A hollow cantilever carries a robot arm in front of a lift carriage. This is its right half; a left half meets it on the centre plane. Lengths run forward from the root plate's front face, heights down from the seat plate's underside.

- Root plate: steel, 170 mm wide, 185 mm high.
- Seat plate: steel, closes the top; the arm's axis is at 370 mm, its rear screws at 310 mm.
- Nose plate: at 412 mm, reaching 84 mm from the centre plane and 27 mm down. It has a 15 mm hole in line with the upper root screw, for screw and driver.
- Three M8 root screws on this side, 43 mm from the centre plane, 13, 66 and 146 mm down, must be tightened by a straight driver from the front. Their heads are 13 mm across.
- The cantilever carries 451 N and 295 N m at the arm's axis, shared by both halves.
- A cable runs inside.
- The flank takes an M5 screw from outside, in a rivet nut 30 mm forward and 17 mm down.

Yearly need: 300.

Bending is greatest at the root, so the beam tapers from there to the nose. One sheet makes both a flank and half the floor: 3 mm S235, cut by laser, bent once and welded to its neighbours.

A one-piece trough would have flanks of about 180 mm on a 168 mm floor. The first flank would strike the press brake's tool at the second bend. Two halves with a seam along the keel avoid that.

At the arm's rear screws, 60 mm behind its axis, the beam is 65 mm high and carries 295 + 451 x 0.06 = 322 N m. Half of it on one flank, with 3 x 65² / 6 = 2110 mm³, gives 76 MPa, without counting floor or seat plate.

The sloping floor crosses the line of both lower root screws. Two slots of 76 x 22 mm let screw and driver through. A 7.1 mm hole high on the flank takes an M5 rivet nut.

CAD program (FreeCAD, mm):

```python
"""Right beam half. A flank and half the floor; the two halves are welded along the keel.
The root plate's front face is at x = 192, the seat plate's underside at z = 601 and the centre plane at y = 0; x runs forward and z up."""

import math
import FreeCAD as App
import Part
from FreeCAD import Vector

COL_DEEP = 101
COVER_T = 6
UNIT_X = COL_DEEP + COVER_T + 26
TABLE_FACE = 47
SEAT_Z = 613
SEAT_T = 12
ROOT_X, ROOT_T, ROOT_Z0, BEAM_HALF, TROUGH_T = UNIT_X + TABLE_FACE, 12, 416, 85, 3
NOSE_X, NOSE_Z, FLANK_SCREW = 604, 574, (222, 584)
ROOT_ZS = (455, 535, 588)
ROOT_SCREW_Y = 43
BEAM_TOP = SEAT_Z - SEAT_T
BEAM_SLOPE = math.atan2(NOSE_Z - ROOT_Z0 - 4, NOSE_X - ROOT_X - ROOT_T)
RIVET_NUT = {4: (6.1, 10), 5: (7.1, 11), 6: (9.1, 13)}  # hole and length


def slab(w, h, corner, length):
    """A rounded rectangle, centred on the origin and extruded upward."""
    box = Part.makeBox(w, h, length, Vector(-w / 2, -h / 2, 0))
    uprights = [e for e in box.Edges if abs(e.Vertexes[0].Z - e.Vertexes[-1].Z) > length / 2]
    return box.makeFillet(corner, uprights)


def folded(x, side, outer, height, t):
    """The section of the bent floor at x, with a bend of one thickness inside."""
    bend = 2 * t
    inner, centre = outer - side * t, outer - side * bend
    k = math.sqrt(0.5)

    def p(y, z):
        return Vector(x, y, z)

    edges = [
        Part.LineSegment(p(0, 0), p(centre, 0)),
        Part.Arc(p(centre, 0), p(centre + side * bend * k, bend - bend * k), p(outer, bend)),
        Part.LineSegment(p(outer, bend), p(outer, height)),
        Part.LineSegment(p(outer, height), p(inner, height)),
        Part.LineSegment(p(inner, height), p(inner, bend)),
        Part.Arc(p(inner, bend), p(centre + side * t * k, bend - t * k), p(centre, t)),
        Part.LineSegment(p(centre, t), p(0, t)),
        Part.LineSegment(p(0, t), p(0, 0)),
    ]
    return Part.Face(Part.Wire([e.toShape() for e in edges]))


side = -1

y, x0, bend = side * (BEAM_HALF - 1), ROOT_X + ROOT_T, 2 * TROUGH_T
along = Vector(math.cos(BEAM_SLOPE), 0, math.sin(BEAM_SLOPE))
up = Vector(-math.sin(BEAM_SLOPE), 0, math.cos(BEAM_SLOPE))
start = Vector(x0 - up.x * bend, 0, ROOT_Z0 + 4)
length = (NOSE_X - start.x) / along.x
a = start + up * bend
b = a + along * length

# The floor is made level, then tilted to the slope of the beam
floor = folded(0.4, side, y, bend + 1, TROUGH_T).extrude(Vector(length - 0.4, 0, 0))
for z in ROOT_ZS[:2]:  # in line with the root screws, for a straight driver
    slot = slab(76, 22, 10, TROUGH_T + 2)
    floor = floor.cut(slot.translated(Vector((z - start.z) / along.z, side * ROOT_SCREW_Y, -1)))
floor.Placement = App.Placement(start, App.Rotation(Vector(0, 1, 0), -math.degrees(BEAM_SLOPE)))

points = [(a.x, a.z), (b.x, b.z), (NOSE_X, b.z + 6), (NOSE_X, BEAM_TOP), (x0, BEAM_TOP), (a.x, a.z)]
flank = Part.Face(Part.makePolygon([Vector(px, y, pz) for px, pz in points]))
flank = flank.extrude(Vector(0, -side * TROUGH_T, 0))

half = floor.fuse(flank).removeSplitter()
half = half.cut(Part.makeCylinder(RIVET_NUT[5][0] / 2, TROUGH_T, Vector(FLANK_SCREW[0], y, FLANK_SCREW[1]), Vector(0, -side, 0)))

result = half
Part.show(result)
```
